This part carries a 150 mm drive wheel on an indoor robot and passes the gearbox's torque to it. The gearbox shaft must not carry the wheel's weight.

Distances run outward from the gearbox's mounting face:
- two ball bearings, 17 x 30 x 7, at 4 to 11 and 15 to 22, with a loose spacer between their inner rings; they are pressed on from the gearbox side
- bearing housing: ends at 24, with a 26 mm opening beyond the outer bearing
- gearbox shaft: 10 mm, reaching to 24, with a 3 x 3 x 16 key centred at 13
- wheel disc: 34 to 38, bore 18, four M4 clearance holes on a 30 mm circle

Loads are 8 N m peak and 110 N at the wheel's middle, at 76 rpm. We build 600 a year.

The wheel's load has to go into the bearings, and the gearbox shaft should only turn. A hollow axle round that shaft does both. It is turned from C45 and blackened; bearing seat and bore are cut in one chucking so that they run true to each other.

The 17 mm seat ends at a 21 mm shoulder at 22, which passes the 26 mm opening. A circlip groove, 16.2 mm across, at 2.9 to 4 closes the stack of bearings and spacer. With 110 N at 36, the outer bearing carries 110 x 28.5 / 11 = 285 N.

A flange of 42 x 6 mm takes four M4 threads for the wheel, and a 17.9 mm pilot centres it. The bore is opened to 14 mm over the last 9 mm, which shortens the keyway that has to be broached. At 8 N m the key sees 1600 N on about 13 x 1.2 mm, or 103 MPa, which C45 stands.

CAD program (FreeCAD, mm):

```python
"""Wheel axle."""

import math
import FreeCAD as App
import Part
from FreeCAD import Vector


def sin(degrees):
    return math.sin(math.radians(degrees))


def cos(degrees):
    return math.cos(math.radians(degrees))


def polar(radius, degrees, x=0):
    return (x + radius * cos(degrees), radius * sin(degrees))


LEAD_IN = 0.5
TRACK = 276
HUB_WEB = 4
HUB_BORE = 18
WHEEL_SCREWS = [polar(15, a) for a in (45, 135, 225, 315)]
ARM_Y = 102
ARM_T = 24
WHEEL_BEARING = (17, 30, 7)  # 6903, on k5 and in H7
ARM_LIP = 2
SPACER_L = 4
GEARBOX_PILOT = 4
SHAFT_D = 10
KEY = (16, 3, 1.4)
AXLE_END, AXLE_SHOULDER_D, AXLE_FLANGE_D, AXLE_FLANGE_T, AXLE_RELIEF = 1.5, 21, 42, 6, (14, 9)
AXLE_GROOVE = (16.2, 1.1)  # DIN 471, 17

BEARING_Z = (GEARBOX_PILOT, GEARBOX_PILOT + WHEEL_BEARING[2] + SPACER_L)
HUB_Z = TRACK / 2 - ARM_Y
AXLE_TIP = HUB_Z + HUB_WEB / 2


def axle_profile():
    """Radius and height, from the inner end to the wheel's pilot."""
    seat, groove, pilot, flange = WHEEL_BEARING[0] / 2, AXLE_GROOVE[0] / 2, HUB_BORE / 2 - 0.05, HUB_Z - HUB_WEB / 2
    return [(seat - LEAD_IN, AXLE_END), (seat, AXLE_END + LEAD_IN), (seat, BEARING_Z[0] - AXLE_GROOVE[1]), (groove, BEARING_Z[0] - AXLE_GROOVE[1]), (groove, BEARING_Z[0]), (seat, BEARING_Z[0]),
            (seat, ARM_T - ARM_LIP), (AXLE_SHOULDER_D / 2, ARM_T - ARM_LIP), (AXLE_SHOULDER_D / 2, flange - AXLE_FLANGE_T), (AXLE_FLANGE_D / 2, flange - AXLE_FLANGE_T),
            (AXLE_FLANGE_D / 2, flange), (pilot, flange), (pilot, AXLE_TIP - LEAD_IN), (pilot - LEAD_IN, AXLE_TIP)]


def bore_profile():
    """Radius and height, from the relief at the tip to the chamfer at the inner end."""
    bore, relief, step = SHAFT_D / 2, AXLE_RELIEF[0] / 2, AXLE_TIP - AXLE_RELIEF[1]
    return [(relief, AXLE_TIP), (relief, step), (bore, step), (bore, AXLE_END + LEAD_IN), (bore + LEAD_IN, AXLE_END)]


points = [Vector(r, 0, z) for r, z in axle_profile() + bore_profile()]
profile = Part.Face(Part.makePolygon(points + points[:1]))
axle = profile.revolve(Vector(0, 0, 0), Vector(0, 0, 1), 360)

keyway = Part.makeBox(SHAFT_D / 2 + KEY[2], KEY[1], AXLE_TIP, Vector(0, -KEY[1] / 2, 0))  # DIN 6885 keyway
axle = axle.cut(keyway)
for x, y in WHEEL_SCREWS:
    axle = axle.cut(Part.makeCylinder(4 / 2, AXLE_TIP, Vector(x, y, 0)))

result = axle
Part.show(result)
```
